Under each rear motor of a spraying drone hangs a spray head on a vertical tube. You are designing the piece between motor housing and tube, 1,000 a year.

The datum is the motor's axis where it meets the housing's flat underside. Four M4 screws come from below into the housing, 26 mm inboard and outboard of the axis and 8 mm either side. A 22 mm hose opening, centred 52 mm outboard, must stay free.

The tube is 28 mm in diameter, and its axis is 4 mm inboard of the motor's. Its top end sits 23.5 mm below the underside, and an M4 cross bolt goes through it at 37.5 mm. A sealed connector snaps into an 11 mm hole that faces outboard, 14.5 mm below the underside.

Spray head and tube weigh 0.55 kg, centred 200 mm down. Design for 10 g sideways, in rain and chemicals.

Ten g on 0.55 kg is 54 N, and 200 mm of lever makes 10.8 N m at the flange. At the socket's root, 35 mm outside and about 27 mm inside, that is only 4 MPa. Glass-filled nylon carries it easily, and injection moulding gives flange, socket and gussets in one piece.

The flange is 4 mm thick and 77 x 42 mm. Its outboard end stops at the edge of the hose opening. Two 3 mm gussets run along it, one on each side, and leave room for the screw heads between them.

The socket's moulded bore tapers for draft. A flat drill then opens its lower 28 mm to the tube's diameter and leaves a shoulder that the tube's end meets. Above the shoulder stays a hollow for the connector's back and its leads. The connector's hole and the cross bolt's holes are drilled afterwards, which saves slides in the mould.

The part in FreeCAD (millimetres):

```python
"""Atomiser bracket. A flange with a skirt of gussets round the stalk's socket.

The origin is on the motor's axis, 40.5 above the housing's underside; x points outboard, z up."""

import FreeCAD as App
import Part
from FreeCAD import Vector
from math import radians, tan

CLEAR = {3: 3.4, 4: 4.5, 5: 5.5, 6: 6.6, 8: 9}  # clearance holes of metric screws
SIDES = (1, -1)
GUARD_SCREW = (26, 8)
GUARD_BOTTOM = -40.5
STALK_X = -4
STALK_D = 28
STALK_Z = (-64, -200)
STALK_BOLTS = (-78, -191)
PLUG_HOLES = (11, 9)


def oblong(x0, x1, y0, y1, z):
    return Part.makePolygon([Vector(x0, y0, z), Vector(x1, y0, z), Vector(x1, y1, z), Vector(x0, y1, z), Vector(x0, y0, z)])


def drafted(x0, x1, y0, y1, z0, z1, draft):
    """Extrudes an oblong from z0 to z1, narrowing by the draft angle."""
    by = abs(z1 - z0) * tan(radians(draft))
    return Part.makeLoft([oblong(x0, x1, y0, y1, z0), oblong(x0 + by, x1 - by, y0 + by, y1 - by, z1)], True, True)


def boss(d, z0, z1, x=STALK_X, y=0, draft=0):
    """A round of diameter d at z0 that narrows toward z1 by the draft angle."""
    height = abs(z1 - z0)
    base, along = Vector(x, y, z0), Vector(0, 0, z1 - z0)
    if not draft:
        return Part.makeCylinder(d / 2, height, base, along)
    return Part.makeCone(d / 2, d / 2 - height * tan(radians(draft)), height, base, along)


def drilled(holes):
    """Cutters for holes (entry, direction, diameter, depth)."""
    return [Part.makeCylinder(d / 2, depth, Vector(*entry), Vector(*along)) for entry, along, d, depth in holes]


def corners(x, y):
    return [(i * x, j * y) for i in SIDES for j in SIDES]


BRACKET_FLOOR, BRACKET_LEAD, BRACKET_END = GUARD_BOTTOM - 4, -55, -92
BRACKET_HOLES = [((STALK_X, 18, STALK_BOLTS[0]), (0, -1, 0), CLEAR[4], 36), ((STALK_X + 18, 0, BRACKET_LEAD), (-1, 0, 0), PLUG_HOLES[0], 7)]

flange = drafted(-36, 41, -21, 21, GUARD_BOTTOM, BRACKET_FLOOR, 3)
socket = boss(STALK_D + 7, BRACKET_FLOOR, BRACKET_END, draft=0.8)

profile = [(-34, BRACKET_FLOOR), (39, BRACKET_FLOOR), (30, -64), (14, -67), (11, -88), (-19, -88), (-25, -72)]
side_view = Part.Face(Part.makePolygon([Vector(x, 0, z) for x, z in profile + profile[:1]]))
gusset = drafted(-36, 41, 12.5, 15.5, BRACKET_FLOOR, BRACKET_END, 0.6).common(side_view.extrude(Vector(0, 30, 0)))
gussets = [gusset, gusset.mirror(Vector(0, 0, 0), Vector(0, 1, 0))]

bracket = flange.multiFuse([socket] + gussets).removeSplitter()

cutters = [
    boss(STALK_D - 0.2, BRACKET_END, BRACKET_FLOOR + 1, draft=0.7),
    boss(STALK_D + 1.6, BRACKET_END, BRACKET_END + 1, draft=45),
    boss(STALK_D, BRACKET_END, STALK_Z[0]),
]
for x, y in corners(*GUARD_SCREW):
    cutters.append(boss(CLEAR[4], BRACKET_FLOOR - 1, GUARD_BOTTOM, x, y))
cutters.append(boss(10, BRACKET_FLOOR - 1, GUARD_BOTTOM))
cutters += drilled(BRACKET_HOLES)
for cutter in cutters:
    bracket = bracket.cut(cutter)

result = bracket
Part.show(result)
```
